Three batteries, 31.5 kg each, stand side by side across the cart and need holding down.

Measure from the middle of the row. The row spans ±262 mm across, and all tops are level. M8 threaded rods come up at ±281, on the row's centre line, with the chassis walls at ±292. On each battery, vent caps 5 mm high begin 27 mm either side of that line and must stay free; the terminals, each under a rubber boot, lie further out. Bulkheads and a foam tray already stop any sliding.

Take 1 g upward on all three, 930 N, for bumps. For a battery change this piece comes off by hand and out through an opening 530 mm wide and much longer than that. Dry, with some acid vapour.

One bar across all three tops, pulled down by the two rods, is the least that works. The free strip between the vent caps is 54 mm wide, so a 40 mm flat bar sits in it with 7 mm to spare each side.

For thickness, 930 N spread over the row's 524 mm, with 465 N at each rod, bends the bar at its middle with 465 x (281 - 131) = 70 N m. A 40 x 10 section has 667 mm3, so it sees 105 MPa, comfortable in S235.

The length is 582 mm, 1 mm short of each wall, which leaves 5.5 mm of steel outside the 9 mm rod holes. That is longer than the opening is wide, so the bar is lifted off its rods and turned to come out. The boots stay on the terminals until it is out: its coat can chip, and steel across two terminals shorts a battery. It is sawn and drilled, and the powder coat protects it from vapour.

CAD program (build123d, mm):

```python
"""Battery clamp."""

from functools import cache
from build123d import *

CHASSIS_Y = 300
SIDE_T = 8
INSIDE_Y = CHASSIS_Y - SIDE_T
CLAMP, CLAMP_ROD_Y = (40, 10), 281
CLEAR = {4: 4.5, 5: 5.5, 6: 6.6, 8: 9, 10: 11, 12: 13.5, 16: 17.5}  # ISO 273 clearance holes
SIDES = ENDS = (-1, 1)
ON = (Align.CENTER, Align.CENTER, Align.MIN)


def holes(diameter, points, plane=Plane.XY, depth=None):
    """Drills the piece being built at points of a plane."""
    with Locations(*[plane.location * Pos(*p) for p in points]):
        Hole(diameter / 2, depth)


@cache
def make_battery_clamp():
    with BuildPart() as bar:
        Box(CLAMP[0], 2 * INSIDE_Y - 2, CLAMP[1], align=ON)
        holes(CLEAR[8], [(0, s * CLAMP_ROD_Y) for s in SIDES])
    return bar.part


result = make_battery_clamp()
```
